Boring bars are carried across the face of a boring head by this piece, which moves from 0.5 mm past centre to 28 mm out. Its datum is the face that slides on the body, on the spindle axis. Below it the body has a 60 degree dovetail groove, 30 mm at the neck and 11 mm deep; a drive nut bears flat against the slide's underside 10.9 mm down, with an M6 thread for a countersunk screw 2.5 mm from the axis, on the side away from outward travel. Bars have a 20 mm shank, 33 mm long, a side flat 5 to 29 mm above the foot, and a tip 10 mm from their axis; M12×16 screws clamp them. They must cover bores from 22 to 115 mm, and also fit crosswise. The tip takes 250 N, 77 mm in front of the slide. An 8 mm ball oiler must feed the ways and the screw below. On centre, all of it stays within a 100 mm circle. Make 2,000 a year.

28 mm of travel cannot reach a 115 mm bore from one socket, so there are two, 28 mm apart. They bore 19 to 76 mm and 75 to 132 mm, which overlap.

The piece is 42CrMo4, turned to 84 mm, milled, hardened, ground on the ways and honed in the sockets. Above the ways it is 29 mm high and 70 mm over its flats.

- **Sockets:** 35 mm deep, reaching into the dovetail, which leaves 5 mm walls there, 8 mm between sockets and 4 mm at the rim. The floor, 4.9 mm thick, takes the nut's countersunk screw.
- **Cross socket:** right through, 15 mm from the front. Three clamp screws lie in its plane, which is 20 mm above an upright bar's foot and so on its flat. Each has 13 mm of thread.
- **Oil:** 4 mm ducts lead from the dovetail's end to both flanks, and a 2 mm hole drips onto the screw once the slide is wound out.

The part in build123d (millimetres):

```python
"""Slide."""

from math import radians, tan
from build123d import *

EDGE = 1
BREAK = 0.5
SLIP = 0.02
BODY_D = 84
WAY_NECK, WAY_H, WAY_ANGLE, WAY_LAND = 30, 11, 60, 0.8  # dovetail; the land blunts its sharp corners
WAY_FLARE = 1 / tan(radians(WAY_ANGLE))
SLIDE_H, SLIDE_W, TONGUE_H = 29, 70, WAY_H - 0.1
SOCKET_D, SOCKET_PITCH, CROSS_Z = 20, 28, SLIDE_H - 15
SOCKET_XS, SOCKET_DEPTH = (-SOCKET_PITCH, 0), 35
CLAMP_M = 12
CLAMP_XS = (-SOCKET_PITCH, 0, SOCKET_PITCH)
CLAMP_SINK_D, CLAMP_SINK_Y = 13, -23
CROSS_SINK = 1.5
OILER_D = 8
OILER_Z = -4
OILER_DEPTH, DUCT_D, DUCT_X, DRIP_D = 11, 4, 15, 2  # ducts to both flanks, and a drip hole over the lead screw
NUT_SCREW_M = 6
NUT_SCREW_X = 2.5
NUT_SCREW_HEAD_D, NUT_SCREW_HOLE_D, NUT_SCREW_SUNK = 2.24 * NUT_SCREW_M, 6.6, 0.2  # ISO 10642
DOWN = (Align.CENTER, Align.CENTER, Align.MAX)


def profile(plane, *corners):
    """A sketch of straight lines."""
    with BuildSketch(plane) as sketch:
        with BuildLine():
            Polyline(*corners, close=True)
        make_face()
    return sketch.sketch


def seat(diameter, depth):
    """A bore with a chamfered mouth."""
    Hole(diameter / 2, depth)
    Cone(diameter / 2, diameter / 2 + BREAK, BREAK, align=DOWN, mode=Mode.SUBTRACT)


rim, neck = BODY_D / 2, (WAY_NECK - SLIP) / 2
toe = neck + TONGUE_H * WAY_FLARE - WAY_LAND
with BuildPart() as slide:
    with BuildSketch(Plane.XY.offset(-TONGUE_H)):
        Circle(rim)
        Rectangle(2 * BODY_D, SLIDE_W, mode=Mode.INTERSECT)
    extrude(amount=TONGUE_H + SLIDE_H)
    chamfer(slide.edges().filter_by(Axis.Z, reverse=True), EDGE)
    # Dovetail
    cheek = [(neck, 0), (rim, 0), (rim, -TONGUE_H), (toe, -TONGUE_H), (toe, WAY_LAND / WAY_FLARE - TONGUE_H)]
    for side in (1, -1):
        extrude(profile(Plane.YZ, *[(side * y, z) for y, z in cheek]), rim, both=True, mode=Mode.SUBTRACT)
    # Bar sockets, 20 H7: two along the axis, one across
    with Locations(*[(x, 0, SLIDE_H) for x in SOCKET_XS]):
        seat(SOCKET_D, SOCKET_DEPTH)
    with PolarLocations(rim, 2), Locations(Location((0, 0, CROSS_Z), (0, 90, 0))):
        CounterSinkHole(SOCKET_D / 2, SOCKET_D / 2 + CROSS_SINK, counter_sink_angle=90)
    with Locations(Plane.XZ.offset(rim)), Locations(*[(x, CROSS_Z) for x in CLAMP_XS]):
        CounterBoreHole(CLAMP_M / 2, CLAMP_SINK_D / 2, rim + CLAMP_SINK_Y, rim)
    # Nut screw
    with Locations((NUT_SCREW_X, 0, SLIDE_H - SOCKET_DEPTH)):
        CounterSinkHole(NUT_SCREW_HOLE_D / 2, NUT_SCREW_HEAD_D / 2 + NUT_SCREW_SUNK, counter_sink_angle=90)
    # Oiler's seat and ducts
    with Locations(Location((rim, 0, OILER_Z), (0, 90, 0))):
        CounterBoreHole(DUCT_D / 2, OILER_D / 2, OILER_DEPTH, rim - DUCT_X)
    with Locations((DUCT_X, 0, OILER_Z)):
        Cylinder(DUCT_D / 2, SLIDE_W, rotation=(90, 0, 0), mode=Mode.SUBTRACT)
        Cylinder(DRIP_D / 2, TONGUE_H, align=DOWN, mode=Mode.SUBTRACT)

result = slide.part
```
